This is the fixed axle of a left bike pedal, and it carries the whole rider. Take the crank's outer face as zero and measure outward.

Behind zero is the crank's 9/16 inch x 20 tpi left-hand thread, 12 mm deep. It is tightened to 40 N m with a 15 mm spanner, or a 6 mm hexagon key from behind. The pedal body starts at 8.4 mm. A rubber lip runs on the axle at 8.6 to 8.9 mm. A PTFE-lined bush of 12 mm bore sits at 11.4 to 19.4, and one of 8 mm bore at 85.4 to 93.4. A ball bearing, 6 mm bore, 5 mm wide, inner ring 8.2 mm outside, sits at 95.4 to 100.4 and must be clamped by an M5 locknut with a 1 mm washer. Nothing may pass 109.5 mm. Between the bushes the bore narrows from 13 to 9 mm.

Loads at 67.4 mm: 1,500 N static, and 90 kg for 100,000 turns. Rain and salt. We need 100,000 a year, as light as strength allows.

Bending decides this part. Where the 11.94 mm journal leaves the body the lever is 59 mm, so 1,500 N gives 1,500 x 59 / 167 mm³ = 530 MPa. I use 42CrMo4 tempered to 39 HRC, yield about 1,050 MPa. The lined bushes need no harder shaft.

For fatigue, the journal flares into a 19 mm collar on a 4 mm radius, then 0.8 mm. The estimated margin is only about 1.17, so a rotating test must confirm it.

Outward, the axle tapers from 11.3 to 7.94 mm with the bending moment, which saves mass and clears the bore. The bearing seat is 4.5 mm long against a 5 mm ring, so the nut clamps the ring against the shoulder.

The collar has flats for the spanner and a full round flange against the crank; the key's socket is in the threaded end. A groove marks the left-hand part.

It is cold forged, turned, hardened, ground and chrome plated. Journals are cut 0.06 mm under the bushes, leaving 0.04 mm after 0.01 mm of plating.

The model, in CadQuery:

```python
"""Spindle. Z runs along its axis toward the crank, from the pedal's outboard face at 0; the crank's outer face, the brief's zero, is at Z = 117.4."""

import cadquery as cq
from math import cos, radians, sin, sqrt

LENGTH = 109
BEARING_BORE = 6
BEARING_W = 5
BEARING_Y = 17
SHOULDER_Y = BEARING_Y + BEARING_W
BUSH_BORE = 12
OUTER_BUSH_BORE = 8
BUSH_L = 8
OUTER_BUSH_Y = SHOULDER_Y + 2
THROAT_Y = OUTER_BUSH_Y + BUSH_L
SEAL_W = 3
SEAL_Y = LENGTH - SEAL_W
BUSH_Y = SEAL_Y - BUSH_L
LEAD = 0.3
SOCKET_AF = 6.1
PLATING = 0.01
TIP_Y = 8.5
NUT_THREAD = 5
SEAT_D, SEAT_Y = BEARING_BORE - 0.005 - 2 * PLATING, BEARING_Y + 0.5  # a push fit, shorter than the ring, so that the nut clamps it
JOURNAL_D, OUTER_JOURNAL_D = [bore - 0.04 - 2 * PLATING for bore in (BUSH_BORE, OUTER_BUSH_BORE)]  # e7 when plated
TAPER_Y, TAPER_D, JOURNAL_Y = THROAT_Y + 1, 11.3, BUSH_Y - 1
FLARE_R, FLARE_ANGLE, COLLAR_R = 4, 30, 0.8  # beyond the seal the journal flares into the collar on two radii, against fatigue
COLLAR_Y, COLLAR_D, COLLAR_L = LENGTH + (FLARE_R - COLLAR_R) * sin(radians(FLARE_ANGLE)) + COLLAR_R, 19, 6
FLATS_AF, FLATS_L = 14.85, 4.5  # for a 15 mm pedal spanner; the face that seats on the crank stays round
MARK_Y, MARK_DEPTH = COLLAR_Y + FLATS_L / 2, 0.4  # a groove round the collar tells the left pedal
CRANK_THREAD = 14.29
CRANK_L = 12
CRANK_Y = COLLAR_Y + COLLAR_L
END_Y = CRANK_Y + CRANK_L
CRANK_RELIEF_D, RELIEF_R = 12.6, 1.25
TIP_RELIEF_D, TIP_RELIEF, SEAT_RELIEF_D, GROOVE_R = 3.9, 1.5, 5.6, 0.5
SPINDLE_SOCKET, CENTRE_D = 8, 2
CENTRE_DEPTH = CENTRE_D / 2 * sqrt(3)


def turned(points):
    """A solid of revolution from (radius, height) corners."""
    return cq.Workplane("XZ").polyline(points).close().revolve()


def collar_fillet():
    """The solid end of the journal, from the seal to the collar's face, flared on two arcs."""
    angle = radians(FLARE_ANGLE)
    flare = (JOURNAL_D / 2 + FLARE_R * (1 - cos(angle)), LENGTH + FLARE_R * sin(angle))
    corner = (flare[0] + COLLAR_R * cos(angle), COLLAR_Y)
    return (
        cq.Workplane("XZ")
        .moveTo(0, SEAL_Y)
        .lineTo(JOURNAL_D / 2, SEAL_Y)
        .lineTo(JOURNAL_D / 2, LENGTH)
        .tangentArcPoint(flare, relative=False)
        .tangentArcPoint(corner, relative=False)
        .lineTo(0, COLLAR_Y)
        .close()
        .revolve()
    )


steps = [(0, TIP_Y + CENTRE_DEPTH), (CENTRE_D, TIP_Y), (NUT_THREAD - 1, TIP_Y), (NUT_THREAD, TIP_Y + 0.5), (NUT_THREAD, SEAT_Y),
         (SEAT_D - 2 * LEAD, SEAT_Y), (SEAT_D, SEAT_Y + LEAD), (SEAT_D, SHOULDER_Y),
         (OUTER_JOURNAL_D - LEAD, SHOULDER_Y), (OUTER_JOURNAL_D, SHOULDER_Y + 2 * LEAD), (OUTER_JOURNAL_D, TAPER_Y),
         (TAPER_D, JOURNAL_Y - 2), (JOURNAL_D, JOURNAL_Y), (JOURNAL_D, COLLAR_Y), (COLLAR_D, COLLAR_Y), (COLLAR_D, CRANK_Y),
         (CRANK_THREAD, CRANK_Y), (CRANK_THREAD, END_Y - 1), (CRANK_THREAD - 2, END_Y), (0, END_Y)]
grooves = [(SEAT_RELIEF_D, SHOULDER_Y - GROOVE_R, GROOVE_R), (COLLAR_D - 2 * MARK_DEPTH, MARK_Y, GROOVE_R), (CRANK_RELIEF_D, CRANK_Y + RELIEF_R, RELIEF_R)]

spindle = turned([(d / 2, y) for d, y in steps]).union(collar_fillet())

tip_relief = (
    cq.Workplane("XZ")
    .center((TIP_RELIEF_D + SEAT_D) / 2, SEAT_Y - TIP_RELIEF / 2)
    .rect(SEAT_D - 2 * GROOVE_R, TIP_RELIEF - 2 * GROOVE_R)
    .offset2D(GROOVE_R)
    .revolve(360, (-(TIP_RELIEF_D + SEAT_D) / 2, 0, 0), (-(TIP_RELIEF_D + SEAT_D) / 2, 1, 0))
)
spindle = spindle.cut(tip_relief)
for d, y, radius in grooves:
    groove = cq.Workplane("XZ").pushPoints([((d + COLLAR_D) / 2, y)]).slot2D(COLLAR_D, 2 * radius).revolve(360, (0, 0, 0), (0, 1, 0))
    spindle = spindle.cut(groove)

flats = (
    cq.Workplane("XY", origin=(0, 0, COLLAR_Y))
    .circle(2 * COLLAR_D)
    .rect(FLATS_AF, 2 * COLLAR_D)
    .extrude(FLATS_L)
)
socket = (
    cq.Workplane("XY", origin=(0, 0, END_Y))
    .polygon(6, SOCKET_AF / cos(radians(30)))
    .extrude(-SPINDLE_SOCKET)
)

result = spindle.cut(flats).cut(socket)
```
